- Joins a floor lamp's pole to its base, and shows at the bottom of the pole.
- Above: a chromed steel tube, 19 mm outside, 17 mm bore, with a plain sawn end. No welding is available.
- Below: a sheet cover on an iron hub, together 11.0 mm thick, with Ø11 holes. The cover's top is 28 mm above the floor and flat to Ø30.
- Under the hub go a 2.5 mm washer, a 2.2 mm spring washer and an M10 nut 8.4 mm high, which the owner tightens.
- Nothing may touch the floor.
- Load: 9.5 N m of bending, at which a level pull lifts the lamp's base.
- 50,000 a year, for dry rooms.

One piece has to be stud, collar and plug. At 50,000 a year it is cold headed from C10C steel, with thread and knurl rolled, then chromed because the collar shows.

- Stud: M10, 26 mm long. The stack takes 11.0 + 2.5 + 2.2 + 8.4 = 24.1 mm, so the thread comes through the nut and still ends 2 mm above the floor.
- Collar: Ø22 × 6. It covers the sawn end of the tube with 1.5 mm to spare all round, and lies within the flat of the cover. On a ring of Ø22 over a Ø11 hole, about 2.8 kN of clamping keeps 9.5 N m from opening the joint, which an M10 gives easily.
- Shank: 17.02 mm across and 24 mm long, pressed into the tube. Its fine straight knurl, which is not drawn, stands 0.2 mm more across, 17.22 mm in all, so that it still bites where the tube's bore comes out a little wide. A 2 mm taper at its tip leads it in.

The part in CadQuery (millimetres):

```python
"""Pole foot, upright. z = 0 is the collar's underside, on the cover's top, 28 mm above the floor."""

import cadquery as cq

PRESS = 0.02
POLE_D = 19
POLE_WALL = 1
COLLAR_D, COLLAR_H = 22, 6
SHANK_D, SHANK_L = POLE_D - 2 * POLE_WALL + PRESS, 24  # without the knurl, which stands 0.2 more across
STUD_D = 10
STUD_PITCH = 1.5
FOOT_STUD_L = 26
STUD_BLANK = STUD_D - 0.65 * STUD_PITCH  # under a rolled thread


def turned(*profile):
    return cq.Workplane("XZ").polyline(profile).close().revolve(360, (0, 0), (0, 1))


def stud_profile(stud_l, flange_d, flange_t):
    """A threaded stud under a flange, and the shank that goes into the pole above it."""
    stud, flange, shank, top = STUD_D / 2, flange_d / 2, SHANK_D / 2, flange_t + SHANK_L
    return [
        (0, -stud_l),
        (STUD_BLANK / 2 - 0.5, -stud_l),
        (stud, 1 - stud_l),
        (stud, -STUD_PITCH),
        (STUD_BLANK / 2, -STUD_PITCH),
        (STUD_BLANK / 2, 0),
        (flange, 0),
        (flange, flange_t - 0.3),
        (flange - 0.3, flange_t),
        (shank, flange_t),
        (shank, top - 2),
        (shank - 0.6, top),
        (0, top),
    ]


result = turned(*stud_profile(FOOT_STUD_L, COLLAR_D, COLLAR_H))
```
